This part closes the front of a hydraulic chuck that grips 73 mm drill rods and turns at up to 240 r/min.

- The chuck's shell is 280 mm outside and 210 mm inside.
- Sixteen M16 socket screws on a 245 mm circle run back through the shell.
- The jaws' guide is dowelled to the chuck's back, and has a spigot, 119.9 mm in diameter and 10 mm long, to centre this part. Its shoulder, 176 mm across, lies 0.1 mm behind this part and bears on it under thrust.
- A rubber sleeve fills the space between guide and shell. It presses forward with the chuck's 16 MPa, and as hard backward on the guide's flange, which fills the shell's bore and rests on the chuck's back.
- The string can drag the guide forward with 155 kN.
- At full feed, a fixed wall comes within 53 mm of the shell's end.
- Rods are threaded through by hand, with an 80 mm passage behind.
- Grit and flushing water; 120 a year.

Between 176 and 210 mm the rubber has 10,300 mm², so 16 MPa pushes with 165 kN. The rubber presses the guide's flange back just as hard, so the string's 155 kN doesn't add to this: the cover holds back 165 kN, or 10.3 kN a screw. Below 15 MPa the string can draw the guide forward on to the cover, which then holds back 155 kN in all. That calls for a thick disc of strong steel: 42CrMo4, turned, with its holes drilled in a jig.

It is 39 mm thick, which leaves 14 mm to the fixed wall at full feed. Counterbores 20 mm deep sink the 16 mm screw heads, so nothing stands proud on a turning face, and 19 mm of metal stays under each head.

A recess of 120 mm centres the cover on the guide's spigot, since the screws have 1.5 mm of play in their holes. The recess is 10.5 mm deep, so the spigot never touches bottom and the shoulder takes the thrust.

The 80 mm bore continues the passage, and a 5 mm chamfer at its mouth leads rods in. The outside is 284 mm, 2 mm proud of the shell all round.

The part in build123d (millimetres):

```python
"""Chuck front. z runs forward along the chuck's axis; the shell's end, on which this part lies, is at z = 687."""

import math
from build123d import *

CLEAR = {8: 9, 10: 11, 12: 13.5, 16: 17.5, 20: 22, 24: 26, 30: 33}  # ISO 273 medium holes
SPINDLE_BORE = 80
CHUCK_D = 280
CHUCK_Z = (445, 520, 687, 726)
CHUCK_SEAM_Z = (498, 535, 710)
CHUCK_PCD = 245
SHELL_SCREWS = 16
GUIDE_D = 120
GUIDE_SPIGOT = 10


def polar(r, angle):
    return r * math.cos(math.radians(angle)), r * math.sin(math.radians(angle))


def circle_of(diameter, count, start=0):
    return [polar(diameter / 2, start + 360 * k / count) for k in range(count)]


def outline(*corners):
    """A flat face through corners (x, y) or (x, y, radius)."""
    points = [c[:2] for c in corners]
    if sum(a[0] * b[1] - a[1] * b[0] for a, b in zip(points, points[1:] + points[:1])) < 0:
        points.reverse()
    face = Face(Wire.make_polygon(points))
    for x, y, radius in (c for c in corners if len(c) > 2):
        face = face.fillet_2d(radius, [face.vertices().sort_by_distance((x, y, 0))[0]])
    return face


def half_section(*corners):
    """Half the section of a turned piece, through corners (diameter, z) or (diameter, z, chamfer)."""
    spots, points = [Vector(c[0] / 2, c[1]) for c in corners], []
    for k, corner in enumerate(corners):
        neighbours = (spots[k - 1], spots[(k + 1) % len(spots)])
        points += [spots[k] + (n - spots[k]).normalized() * corner[2] for n in neighbours] if len(corner) > 2 else [spots[k]]
    return Plane.XZ * outline(*[(p.X, p.Y) for p in points])


SHELL_HOLES = circle_of(CHUCK_PCD, SHELL_SCREWS, 180 / SHELL_SCREWS)


def seam(diameter, z):
    """The corners of a narrow groove round a turned piece."""
    return [(diameter, z), (diameter - 3, z), (diameter - 3, z + 3), (diameter, z + 3)]


rear, front = CHUCK_Z[2:]
with BuildPart() as part:
    revolve(half_section((GUIDE_D, rear, 1), (CHUCK_D + 4, rear, 1.5), *seam(CHUCK_D + 4, CHUCK_SEAM_Z[2]), (CHUCK_D + 4, front, 3),
                         (SPINDLE_BORE, front, 5), (SPINDLE_BORE, rear + GUIDE_SPIGOT + 0.5), (GUIDE_D, rear + GUIDE_SPIGOT + 0.5)))
    with Locations(*[(x, y, front) for x, y in SHELL_HOLES]):
        CounterBoreHole(CLEAR[16] / 2, 26 / 2, 20, 50)

result = part.part
```
